Inside a robot head a solder reel sits above a motor. We need a divider between them that also holds the fitting through which the wire leaves the reel.

Take x from the head's middle, y back and z up. The mounting plate's front face is at y = 45, with M3 threads at x = ±22, z = 206, reached from the front. The head's cover leaves x = ±39 free inside; forward of y = -8 it curves inward to a nose at y = -37. The motor ends at z = 141 and the reel's lowest point is z = 259.

The fitting has an M6 thread, a 9 mm collar and a nut 10 mm across flats. Its seat is centred at x = 0, y = -26.3, z = 210.5, and the tube leaves forward and down, 55° from the vertical. The wire pulls with up to 5 N. Quantity: 200 a year.

A floor, a fixing flange and a slanted seat can all come from one blank, so I fold it from 1.5 mm DC01 steel and powder-coat it.

The floor lies at z = 190, clear of motor and reel. It is 76 mm wide, 1 mm less than the cover on each side, and ends at y = -7, just before the cover starts to curve. At the rear a flange turns up to z = 214 against the mounting plate. Its two 3.4 mm holes take M3 screws from the front.

In the middle a 28 mm wide tab runs on and bends up by 55°, which makes its face square to the tube. A 6.2 mm hole 25 mm up the tab takes the fitting, and the width leaves room for its nut.

The wire's 5 N at 25 mm bends the tab's root with 125 N mm. With a modulus of 28 × 1.5² / 6 = 10.5 mm³ that is 12 MPa.

The part in CadQuery (millimetres):

```python
"""Head shelf."""

import math

import cadquery as cq

CLEAR = {2.5: 2.9, 3: 3.4, 4: 4.5, 5: 5.5, 6: 6.6, 8: 9}
SHEET = 1.5
COVER_W = 80
COVER_T = 1
SLIDE_W = COVER_W - 2 * COVER_T
SLIDE_Y = (45, 53)
SHELF_Z = 190
TAB_Y = -12
TAB_ANGLE = 55
TAB = cq.Plane(
    origin=(0, TAB_Y, SHELF_Z),
    xDir=(1, 0, 0),
    normal=(0, math.sin(math.radians(TAB_ANGLE)), math.cos(math.radians(TAB_ANGLE))),
)


def folded(width, corners, outer, inner):
    """Bent sheet: an outline in (y, z), centred on x. The inside radius is the sheet's thickness."""
    return (
        cq.Workplane("YZ")
        .polyline(corners)
        .close()
        .extrude(width / 2, both=True)
        .edges("|X")
        .edges(cq.selectors.NearestToPointSelector((0, *outer)))
        .fillet(2 * SHEET)
        .edges("|X")
        .edges(cq.selectors.NearestToPointSelector((0, *inner)))
        .fillet(SHEET)
    )


# Shelf with its upright flange
back = SLIDE_Y[0]
outer = (back, SHELF_Z)
inner = (back - SHEET, SHELF_Z + SHEET)
shelf = folded(
    SLIDE_W - 2,
    [
        (TAB_Y + 5, SHELF_Z),
        outer,
        (back, SHELF_Z + 24),
        (back - SHEET, SHELF_Z + 24),
        inner,
        (TAB_Y + 5, SHELF_Z + SHEET),
    ],
    outer,
    inner,
)

# Sloping tab
tip = TAB.toWorldCoords((0, -34, 0))
tip_top = TAB.toWorldCoords((0, -34, SHEET))
outer = (TAB_Y, SHELF_Z)
inner = (TAB_Y + SHEET * math.tan(math.radians(TAB_ANGLE / 2)), SHELF_Z + SHEET)
tab = folded(
    28,
    [
        (tip.y, tip.z),
        outer,
        (TAB_Y + 5, SHELF_Z),
        (TAB_Y + 5, SHELF_Z + SHEET),
        inner,
        (tip_top.y, tip_top.z),
    ],
    outer,
    inner,
)

guide_hole = cq.Workplane(TAB).center(0, -25).circle(6.2 / 2).extrude(SHEET)
shelf_screws = (
    cq.Workplane("XZ", origin=(0, SLIDE_Y[0], 206))
    .pushPoints([(-22, 0), (22, 0)])
    .circle(CLEAR[3] / 2)
    .extrude(SHEET)
)

result = shelf.union(tab).cut(guide_hole).cut(shelf_screws)
```
